This is the main that gathers air from a router's vacuum deck and leads it to the blower. It lies level across the front of the machine. Measure from its left end, where a 4 in pipe coupling takes the outer 45 mm; a cap takes 45 mm at the right end, 1,400 mm away. Two hangers with round openings for 4 in pipe (114.3 mm) hold it just inside those fittings.

Seven PVC branch pipes, 48.3 mm outside and 40.9 mm inside, enter from straight above at 148, 306, 622, 780, 938, 1,096 and 1,254 mm. They are cemented in. A vacuum gauge with a G1/4 thread stands upright at 464 mm. Suction is 0.3 bar at most, with fine dust in the air. One per machine, 100 a year.

With couplings, cap and hangers all made for 4 in pipe, the main is simply a length of that pipe in PVC: 114.3 mm outside, 6 mm wall, sawn to 1,400 mm. PVC takes the same solvent cement as the branches, and dust doesn't corrode it. Collapse is far off; a ring of these proportions buckles at about 12 bar, and it sees 0.3.

The seven holes are drilled 48.5 mm wide through the upper wall only, which leaves 0.1 mm all round for cement. The G1/4 hole for the gauge is tapped straight into the wall. Its 6 mm holds four turns, enough for a light gauge sealed with tape. The bore of 102 mm has nearly the area of all seven branches together, so the main doesn't throttle them.

The model, in build123d:

```python
"""Manifold. Its axis is the x axis, with z up; x = 0 lies 780 mm from its left end."""

from build123d import *

G_QUARTER = 13.16
PLANK_PITCH = 158
MAIN_D = 114.3
MAIN_WALL = 6
MAIN_X = (-780, 620)
PIPE_D = 48.3
VALVE_X = [k * PLANK_PITCH for k in (-4, -3, -1, 0, 1, 2, 3)]
GAUGE_X = -2 * PLANK_PITCH
UP = (0, 0, 1)
UNDER = (Align.CENTER, Align.CENTER, Align.MAX)


def facing(normal, points):
    """A place at each point, with its z out of the face."""
    return [Location(Plane(point, z_dir=normal)) for point in points]


def holes(normal, points, d, depth):
    with Locations(*facing(normal, points)):
        Cylinder(d / 2, depth, align=UNDER, mode=Mode.SUBTRACT)


with BuildPart() as main:
    with BuildSketch(Plane.YZ.offset(MAIN_X[0])):
        Circle(MAIN_D / 2)
        Circle(MAIN_D / 2 - MAIN_WALL, mode=Mode.SUBTRACT)
    extrude(amount=MAIN_X[1] - MAIN_X[0])
    holes(UP, [(x, 0, MAIN_D / 2) for x in VALVE_X], PIPE_D + 0.2, MAIN_D / 4)
    holes(UP, [(GAUGE_X, 0, MAIN_D / 2)], G_QUARTER, MAIN_D / 4)

result = main.part
```
